Two bearers cross each table of a glass line and carry its roller bed. y is from the line's middle (operator's side negative), u with the glass from the bearer's axis, heights from the floor.

- Legs 60 x 60 end at 838, at y -955 and 955.
- Roller rails stand at 898, with M8 screws at y -857 and 900. Each brings at most half of a 215 kg sheet and 171 kg of rollers: 1,890 N.
- A side-roller beam, 60 wide, stands at 898 on y -1,020.
- A lifting rod runs upright at y 0 in a bush 38 across, 60 long.
- A levelling shaft joins the table's two lifting rods. Its bearing is welded to the bearer's side at y -330, and pulls up or down with at most one lifting cylinder's push: 1,870 N.
- An M12 sensor looks up at y 300, u 15 on one table, y -300, u -15 on the other.
- One bearer holds the console's neck, M32x1.5, at y 955. A push of 150 N at height 1,660 must neither tilt nor unscrew it.
- 80 a year, one pattern.

Most of what the table carries meets in this one beam, so I made a single pattern with every hole. It is S235 hollow section 60 x 60 x 4, as wide as the legs, and 2,100 long, which brings its end flush with the side-roller beam.

- **Weakest place:** the bush's seat takes 38 out of the upper and lower walls. The rails' screws stand at most 98 inside the legs' axes, which makes about 1,890 x 0.098 = 185 N m. The levelling shaft pulls 625 inside a leg's axis, which adds 1,870 x 0.625 / 2 = 584 N m at the seat. Together they make 117 N/mm2 there, half of S235's yield point.
- **Console:** its neck screws into the lower wall and is guided by a plain 32.2 hole in the upper one. The push makes 150 x 0.76 = 114 N m, which walls 56 apart take as 2 kN each. An M8 thread in the side wall takes a locking screw.
- **Sensor:** two holes, placed alike after a half turn, suit both tables. The barrel goes through both walls, and would jam in two threads that aren't in step. So only the upper wall is tapped, M12x1, and the lower holes are 13, which the barrel passes freely.

The section is sawn. Threads and bush seat are cut after welding, so distortion doesn't shift them.

CAD program (build123d, mm):

```python
"""Table bearer. x is the brief's y, y runs against the glass (-u), and z = 0 is the bearer's axis, 868 above the floor."""

from build123d import *

LEG = (60, 60, 4)
BEAM = (60, 120, 5)
LEG_Y = 955
TABLE_RAILS_Y = (-835, 878)  # inner faces
RAIL_BOLT_OUT = 22
SIDE_ROLLER_AT = (-1020, 1048)
TABLE_PHOTOCELL = (300, 15)  # along and across its bearer
BUSH_D = 38
NECK_THREAD = 32
NECK_GUIDE = 32.2
Y = Vector(0, 1, 0)
Z = Vector(0, 0, 1)
SIDES = (-1, 1)
ON_BASE = (Align.CENTER, Align.CENTER, Align.MIN)


def about(size, middle=0):
    return middle - size / 2, middle + size / 2


def boss(d, points, way, length, mode=Mode.ADD):
    if points:
        with Locations(*[Plane(point, z_dir=way).location for point in points]):
            Cylinder(d / 2, length, align=ON_BASE, mode=mode)


def drill(d, points, way, depth):
    boss(d, points, way, depth, Mode.SUBTRACT)


def hollow_section(section, x):
    """A cold-formed hollow section along x."""
    width, height, wall = section
    with BuildSketch(Plane.YZ.offset(x[0])) as sketch:
        RectangleRounded(width, height, 2 * wall)
        RectangleRounded(width - 2 * wall, height - 2 * wall, wall, mode=Mode.SUBTRACT)
    extrude(sketch.sketch, amount=x[1] - x[0])


def rail_bolt_holes():
    drill(8, [(y + s * RAIL_BOLT_OUT, 0, LEG[1] / 2) for s, y in zip(SIDES, TABLE_RAILS_Y)], -Z, LEG[2])


along, across = TABLE_PHOTOCELL
with BuildPart() as piece:
    hollow_section(LEG, about(BEAM[0] - 2 * SIDE_ROLLER_AT[0]))
    rail_bolt_holes()
    drill(BUSH_D, [(0, 0, LEG[1] / 2)], -Z, LEG[1])
    drill(12, [(s * along, -s * across, LEG[1] / 2) for s in SIDES], -Z, LEG[1])  # sensor M12x1, which screws into the upper wall
    drill(13, [(s * along, -s * across, -LEG[1] / 2) for s in SIDES], Z, LEG[2])  # its barrel passes the lower wall freely
    drill(NECK_THREAD, [(LEG_Y, 0, LEG[1] / 2)], -Z, LEG[1])
    drill(NECK_GUIDE, [(LEG_Y, 0, LEG[1] / 2)], -Z, LEG[2])  # guides the console's neck, which screws into the lower wall
    drill(8, [(LEG_Y, -LEG[0] / 2, 0)], Y, LEG[2])

result = piece.part
```
